Operators of a wet blast cabinet set a trickle of window wash with a small needle valve. The valve is hidden under a sheet-metal hood, and we need the knob that brings its stem out to the fingers.

Measure outward from the end of the valve's bonnet. The stem is 5.95 mm thick and 26 mm long, and its last 9 mm have a flat, 2.5 mm from the axis. The hood's wall, 2 mm thick and about 11° off square, crosses the axis at 14 mm with a hole of 18 mm. The stem moves out 4 mm over five turns.

To take the hood off, a fitter must first remove the knob from outside, with the hood still on. Turning takes up to 0.5 N·m with wet gloves. Forty a year.

Since the knob has to come off from outside, its fixing must lie beyond the hood. That sets the shape: a slim stem through the hole, then a head for the fingers.

It is turned from stainless 304 bar, 60 mm long. The stem is 14 mm thick, about 1.5 mm clear of the hole at the tightest, as the wall leans, and starts 1 mm off the bonnet. An M4 set screw sits 21 mm along it, outside the hood and over the flat, so it both holds the knob and drives the valve.

The bore is reamed to 6 mm, 26 mm deep, a close fit on the valve's stem. The drilled hole goes 2 mm deeper so that the reamer doesn't bottom.

Beyond the screw the knob widens to a 20 mm neck and a 30 mm head with a rounded edge. At that diameter 0.5 N·m takes 33 N at the rim, or 17 N each from finger and thumb.

A smooth head wouldn't do for that. A wet glove on smooth steel has a friction coefficient of about 0.2, so finger and thumb would have to pinch with 83 N, more than many hands can. So the rim has eight flutes along it, 1.5 mm deep and 5 mm wide, cut with a 6 mm mill. They lie in opposite pairs, for finger and thumb. Their sides slope about 30°, and there a wet glove turns the knob with 0.9 of its pinch instead of 0.2. Even if they take only a quarter of the pinch, that makes 0.37 overall, so 45 N is enough, which most hands can give.

The model, in OpenSCAD:

```openscad
// Wash knob. z = 0 is its inner end, 1 mm off the valve's bonnet; z points outward.

$fn = 96;

M4 = 4;
DRILL_ANGLE = 118;
KNOB_L = 60;
// across, and from where to where
KNOB_STEM = [14, 28];
KNOB_NECK = [20, 32, 42];
KNOB_HEAD = [30, 46];
KNOB_ROUND = 3;
// flutes in the head's rim: across, circle, count
KNOB_FLUTES = [6, 33, 8];
KNOB_PILOT = [5.8, 28];
KNOB_HOLE = [6, 26];
KNOB_SCREW_Z = 21;

eps = 0.01;

function drill_point(d) = d / 2 / tan(DRILL_ANGLE / 2);

// A hole down from the origin, which ends in the drill's point.
module drilled_hole(d, depth) {
    rotate_extrude()
        polygon([
            [0, eps],
            [0, -depth - drill_point(d)],
            [d / 2, -depth],
            [d / 2, eps]
        ]);
}

module knob_body() {
    rotate_extrude()
        polygon([
            [0, 0],
            [KNOB_STEM[0] / 2, 0],
            [KNOB_STEM[0] / 2, KNOB_STEM[1]],
            [KNOB_NECK[0] / 2, KNOB_NECK[1]],
            [KNOB_NECK[0] / 2, KNOB_NECK[2]],
            [KNOB_HEAD[0] / 2, KNOB_HEAD[1]],
            for (a = [0 : 5 : 90])
                [KNOB_HEAD[0] / 2 - KNOB_ROUND + KNOB_ROUND * cos(a),
                 KNOB_L - KNOB_ROUND + KNOB_ROUND * sin(a)],
            [0, KNOB_L]
        ]);
}

module knob() {
    difference() {
        knob_body();

        rotate([180, 0, 0])
            drilled_hole(KNOB_PILOT[0], KNOB_PILOT[1]);

        translate([0, 0, -eps])
            cylinder(d = KNOB_HOLE[0], h = KNOB_HOLE[1] + eps);

        // Screw hole, through one wall of the stem
        translate([0, 0, KNOB_SCREW_Z])
            rotate([0, -90, 0])
                cylinder(d = M4, h = KNOB_STEM[0]);

        // Flutes for wet gloves; the mill runs out over the neck
        for (k = [0 : KNOB_FLUTES[2] - 1])
            rotate([0, 0, 360 * k / KNOB_FLUTES[2]])
                translate([KNOB_FLUTES[1] / 2, 0, KNOB_NECK[2]])
                    cylinder(d = KNOB_FLUTES[0], h = KNOB_L - KNOB_NECK[2]);
    }
}

knob();
```
